A checkweigher's column is a tall sheet box with a door opening in its rear wall, and a conveyor carrier overhangs its front with about 780 × 290 = 226 N·m. We need a cross-tie at three heights that keeps the box in shape.

Measure back from the front wall's inside face, and sideways from the middle. The side walls' inside faces are at ±247.0 mm as far as 184, then slant in to ±194.9 at the rear wall, at 295.9. Corners between walls may have weld metal inside. The door opening reaches ±165.

A switchgear plate 310 wide comes in through the door. It ends up parallel to the front wall, and the screws through its back reach to within 17 of that wall. A mains cable runs up the column at 82, 20 from one side wall, in a grommet that needs a 12 hole.

The column is closed and dry, at 5 to 35 °C. 900 a year, three per machine.

With a large opening in its rear wall, the column could spread or skew under the carrier's 226 N·m. This rib is a horseshoe that is welded to all four walls and open toward the door, so the switchgear still passes.

Along the front wall it is 16 mm deep, which stays 1 mm clear of the screws in the switchgear plate. Along the sides it is 40. The arms taper to 20 at the rear wall, where they end 10 mm outside the door opening.

The corners at the front and rear walls are cut off by 6 mm, so that the rib clears the weld beads there. At the rear, in a corner of 115°, this leaves 3.2 mm for a bead with legs of 3, which is 1.6 deep; a corner only rounded to 6 would leave 1.1. Of each arm's 20 mm at the rear wall, 14 remain to be welded. Inside corners have a radius of 20, which spreads the stress where the arms turn.

The cable's 12 mm hole sits in the middle of a side arm, with 14 mm of metal on either side. The rib is cut flat by laser from 3.04 mm 304 stainless, like the walls it is welded to.

The part in build123d (millimetres):

```python
"""Column rib. A horseshoe that ties all four walls together, so that the column keeps its shape round the door's opening.

x runs toward the rear wall, and the front wall's inside face is x = 303.04; y = 0 is the middle, and the rib's top is z = 0.
"""

from itertools import pairwise
from math import cos, radians, sin, tan
from build123d import *

Z = Vector(0, 0, 1)
SHEET = 3.04
HALF_W = 250
INNER_W = HALF_W - SHEET
FRONT_X = 300
BEND_X = 488
REAR_X = 602
BEVEL = 25
BEVEL_L = (REAR_X - BEND_X) / cos(radians(BEVEL))
CORNER_W = HALF_W - BEVEL_L * sin(radians(BEVEL))
EAVES_W = CORNER_W - SHEET / cos(radians(BEVEL))
INNER_BEND = (BEND_X - SHEET * tan(radians(BEVEL / 2)), INNER_W)
INNER_CORNER = (REAR_X - SHEET, EAVES_W + SHEET * tan(radians(BEVEL)))
RIB_FRONT_W = 16
RIB_SIDE_W = 40
RIB_REAR_W = 20
RIB_SNIPE = 6
FEED_AT, GROMMET_HOLE = (385, RIB_SIDE_W / 2 - INNER_W), 12  # where the mains passes the ribs


def at(point, way, x_dir=None):
    """The place at a point whose z axis runs along way."""
    return Plane(origin=point, x_dir=x_dir, z_dir=way).location


def outline(plane, corners):
    """A closed sketch through corners (u, v) or (u, v, radius)."""
    points = [corner[:2] for corner in corners]
    if sum(a[0] * b[1] - a[1] * b[0] for a, b in pairwise(points + points[:1])) < 0:
        points.reverse()
    with BuildSketch(plane) as sketch:
        Polygon(*points, align=None)
        for u, v, *radius in corners:
            if radius:
                fillet(sketch.vertices().sort_by_distance((u, v, 0))[0], radius[0])
    return sketch.sketch


def both_ends(half):
    """Half an outline of corners (u, v), followed by its image about v = 0."""
    return [*half, *((u, -v, *rounding) for u, v, *rounding in reversed(half))]


def drill(points, face_way, diameter, depth):
    """Holes into the face that looks along face_way."""
    with Locations(*(at(point, face_way) for point in points)):
        Cylinder(diameter / 2, depth, align=(Align.CENTER, Align.CENTER, Align.MAX), mode=Mode.SUBTRACT)


front, (bend, side), (rear, corner) = FRONT_X + SHEET, INNER_BEND, INNER_CORNER
rear_snipe = (rear - RIB_SNIPE * cos(radians(BEVEL)), corner + RIB_SNIPE * sin(radians(BEVEL)))  # where the cut meets the slanting wall
outside = [(front, side - RIB_SNIPE), (front + RIB_SNIPE, side), (bend, side, SHEET), rear_snipe, (rear, corner - RIB_SNIPE)]
inside = [(rear, corner - RIB_REAR_W), (bend, side - RIB_SIDE_W, 20), (front + RIB_FRONT_W, side - RIB_SIDE_W, 20)]
with BuildPart() as rib:
    extrude(outline(Plane.XY, both_ends(outside + inside)), -SHEET)
    drill([FEED_AT], Z, GROMMET_HOLE, SHEET)

result = rib.part
```
